Speed windings and position sensors of a motor must keep one angle to each other, yet turn together for timing. They share a carrier in the rear shield. Datum: front face of the speed stator; z rearward, angles from +x toward +y.

- Shield: 92 mm pocket, rim at z = 10; three M4 screws at 54 mm radius, 30°, 150° and 270°, with 9 mm washers.
- Timing range: at least ±3°.
- Stator: 80 mm diameter, z = 0 to 10, bonded in; its 4.6 mm nose reaches 42 mm radius at 90°. Winding heads stay within 34.5 mm radius and stand out 5.5 mm.
- Sensor board: front face at z = 28, 94 mm across, three M3 screws at 41.5 mm radius, at the same angles as the M4.
- Four 1.2 mm leads leave sideways at 210°, behind the shield's rim.
- Within 130 mm diameter; about 100 °C, dry; 3,000 a year.

One part holds stator and board, so their angle is set by machining and only the whole unit is trimmed. It is turned from thick-walled 6061-T6 tube, which saves boring out the middle; slots and threads are milled.

A 91.94 mm pilot centres it in the pocket. The 120 mm flange, 4 mm thick, rests on the rim at z = 10. Three arc slots, 4.5 mm wide and 20° long, let it turn ±10° before the screws clamp it, well over the trim asked for.

The stator enters an 80.2 mm bore and stops on a shoulder at z = 10, where the bore narrows to 75 mm. That still clears the winding head by 3 mm. A groove 4.76 mm wide takes the nose with 0.08 mm a side.

The wall behind is 8.5 mm thick, enough for M3 threads 7 mm deep. A 10 mm slot at 210°, open to the rear, lets the four leads out.

The model, in build123d:

```python
"""Sensor carrier."""

from math import cos, radians, sin, tan
from build123d import *

HOUSING_END_Y = 305
PITCH = {3: 0.5, 4: 0.7, 5: 0.8, 6: 1, 8: 1.25, 12: 1.75}  # ISO 261, coarse
TAP_DRILL = {3: 2.5, 4: 3.3, 5: 4.2, 6: 5, 8: 6.8, 12: 10.2}
CLEAR = {3: 3.4, 4: 4.5, 5: 5.5, 6: 6.6, 8: 9}  # ISO 273, medium
SHEET_T = 0.5
POCKET_D = 92
POCKET_RIM_Z = -1
CLAMP_R = 54
CLAMP_ANGLES = (30, 150, 270)
TACHO_D = 80
TACHO_SHEETS = 20
TACHO_Y = 294
TACHO_L = TACHO_SHEETS * SHEET_T
NOSE_W, NOSE_R, NOSE_ANGLE, NOSE_PLAY = 4.6, 42, 90, 0.08
CARRIER_FLANGE_D, CARRIER_FLANGE_T, CARRIER_BORE_D, CARRIER_L, TIMING_ARC = 120, 4, 75, 28, 20
CARRIER_SLOT_W, CARRIER_SLOT_ANGLE = 10, 210
BOARD_SCREW_R = 41.5
BOARD_THREAD = (3, 7)
BOARD_SCREW_ANGLES = CLAMP_ANGLES


def polar(radius, angle):
    return radius * cos(radians(angle)), radius * sin(radians(angle))


def around(radius, angles, z=0):
    return [Location((*polar(radius, a), z), a) for a in angles]


def section(points, plane=Plane.XZ):
    """A closed outline; a third number rounds that corner. On the default plane the points are (radius, z)."""
    with BuildSketch(plane) as sketch:
        Polygon(*[p[:2] for p in points], align=None)
        for x, y, *radius in points:
            if radius:
                fillet(sketch.vertices().sort_by_distance((x, y, 0))[0], radius[0])
    return sketch.sketch


def turned(half_section):
    with BuildPart() as part:
        revolve(half_section, Axis.Z)
    return part.part


def drill_depth(size, depth):
    return depth + 3 * PITCH[size]


def drill_point(diameter):
    return diameter / 2 / tan(radians(70))


def tapped_hole(size, depth):
    """A blind thread that goes down from z = 0, with the tap drill's run-out."""
    core, floor = TAP_DRILL[size] / 2, -drill_depth(size, depth)
    return turned(section([(0, 0), (size / 2, 0), (size / 2, -depth), (core, -depth), (core, floor), (0, floor - drill_point(2 * core))]))


def tacho_outline(diameter=TACHO_D, play=0):
    """The stack's rim, with the nose that clocks it."""
    with BuildSketch() as outline:
        Circle(diameter / 2)
        with Locations(around(NOSE_R - NOSE_W, [NOSE_ANGLE])):
            SlotOverall(2 * (NOSE_W + play), NOSE_W + 2 * play)
    return outline.sketch


CARRIER_R, CARRIER_FACE = POCKET_D / 2 - 0.03, HOUSING_END_Y + POCKET_RIM_Z - TACHO_Y
CARRIER_FRONT = [(CARRIER_R - 0.5, 0), (CARRIER_R, 0.5), (CARRIER_R, CARRIER_FACE), (CARRIER_FLANGE_D / 2 - 0.4, CARRIER_FACE), (CARRIER_FLANGE_D / 2, CARRIER_FACE + 0.4)]
CARRIER_BACK = [(CARRIER_R - 0.4, CARRIER_L), (CARRIER_R, CARRIER_L - 0.4), (CARRIER_R, CARRIER_FACE + CARRIER_FLANGE_T), (CARRIER_FLANGE_D / 2 - 0.4, CARRIER_FACE + CARRIER_FLANGE_T), (CARRIER_FLANGE_D / 2, CARRIER_FACE + CARRIER_FLANGE_T - 0.4)]
CARRIER_INSIDE = [(TACHO_D / 2 + 0.6, 0), (TACHO_D / 2 + 0.1, 0.5), (TACHO_D / 2 + 0.1, TACHO_L), (CARRIER_BORE_D / 2, TACHO_L), (CARRIER_BORE_D / 2, CARRIER_L)]
CARRIER_SLOT_Z = CARRIER_FACE + CARRIER_FLANGE_T + 0.5

with BuildPart() as carrier:
    revolve(section([*CARRIER_FRONT, *CARRIER_BACK[::-1], *CARRIER_INSIDE[::-1]]), Axis.Z)
    extrude(tacho_outline(CARRIER_BORE_D, NOSE_PLAY), TACHO_L, mode=Mode.SUBTRACT)  # groove for the stack's nose
    with BuildSketch(Plane.XY.offset(CARRIER_FACE)):  # slots for timing
        for angle in CLAMP_ANGLES:
            SlotArc(Edge.make_circle(CLAMP_R, start_angle=angle - TIMING_ARC / 2, end_angle=angle + TIMING_ARC / 2), CLEAR[4])
    extrude(amount=CARRIER_FLANGE_T, dir=(0, 0, 1), mode=Mode.SUBTRACT)
    with Locations(around(BOARD_SCREW_R, [CARRIER_SLOT_ANGLE], CARRIER_SLOT_Z)):  # way out for the tachogenerator's leads
        Box(16, CARRIER_SLOT_W, CARRIER_L, align=(Align.CENTER, Align.CENTER, Align.MIN), mode=Mode.SUBTRACT)
    with Locations(around(BOARD_SCREW_R, BOARD_SCREW_ANGLES, CARRIER_L)):
        add(tapped_hole(*BOARD_THREAD), mode=Mode.SUBTRACT)

result = carrier.part
```
